- Front frame of a robot's touch screen. It keeps an 8-inch tablet in its housing.
- Datum: the middle of the housing's lower edge, with y up the screen and z = 0 on the outer face.
- Housing: 170 x 225 mm with 6 mm corners. Its rim is at z = -3, with M3 threads at x = ±75, y = 14, 112.5 and 211.
- Tablet: 124 x 206 x 8 mm, centred at y = 117. Its glass is level with the rim, and foam strips press it forward.
- At least 105 x 175 mm of glass, centred at y = 120, must stay in view and in reach of a finger.
- People wipe it and touch it with gloves, so nothing may stand out in front.
- Fifty a year.

Nothing may stand proud, so the screws are countersunk. An M3 countersink is 1.7 mm deep, which leaves 1.3 mm of metal under it in the 3 mm between rim and outer face. Aluminium 5052 holds the foam's push flat at that thickness.

It is a plain laser blank, countersunk in a jig and powder coated. No bend is needed, because the housing supports it all round.

The outline follows the housing, 170 x 225 mm with 6 mm corners. The opening is 110 x 184 mm, centred at y = 120, a little more than the view that is asked for. It still overlaps the tablet by 7 mm at each side, 14 mm below and 8 mm above, so the tablet cannot come out forward.

The part in CadQuery (millimetres):

```python
"""Bezel."""

import cadquery as cq

CLEAR = {3: 3.4, 4: 4.5, 5: 5.5, 6: 6.6, 8: 9, 12: 13}  # clearance holes
SUNK = {3: 6.8, 6: 13.5}  # countersinks for ISO 10642
SCREEN = (170, 225)
BEZEL_T = 3
GLASS, GLASS_Y = (110, 184), 120
BEZEL_SCREWS = [(x, y) for x in (-75, 75) for y in (14, SCREEN[1] / 2, SCREEN[1] - 14)]

bezel = (
    cq.Workplane("XY")
    .center(0, SCREEN[1] / 2)
    .rect(*SCREEN)
    .extrude(-BEZEL_T)
    .edges("|Z")
    .fillet(6)
)

glass = (
    cq.Workplane("XY")
    .center(0, GLASS_Y)
    .rect(*GLASS)
    .extrude(-BEZEL_T)
    .edges("|Z")
    .fillet(3)
)

bezel = bezel.cut(glass)

result = (
    cq.Workplane("XY")
    .add(bezel.val())
    .pushPoints(BEZEL_SCREWS)
    .cskHole(CLEAR[3], SUNK[3], 90)
)
```
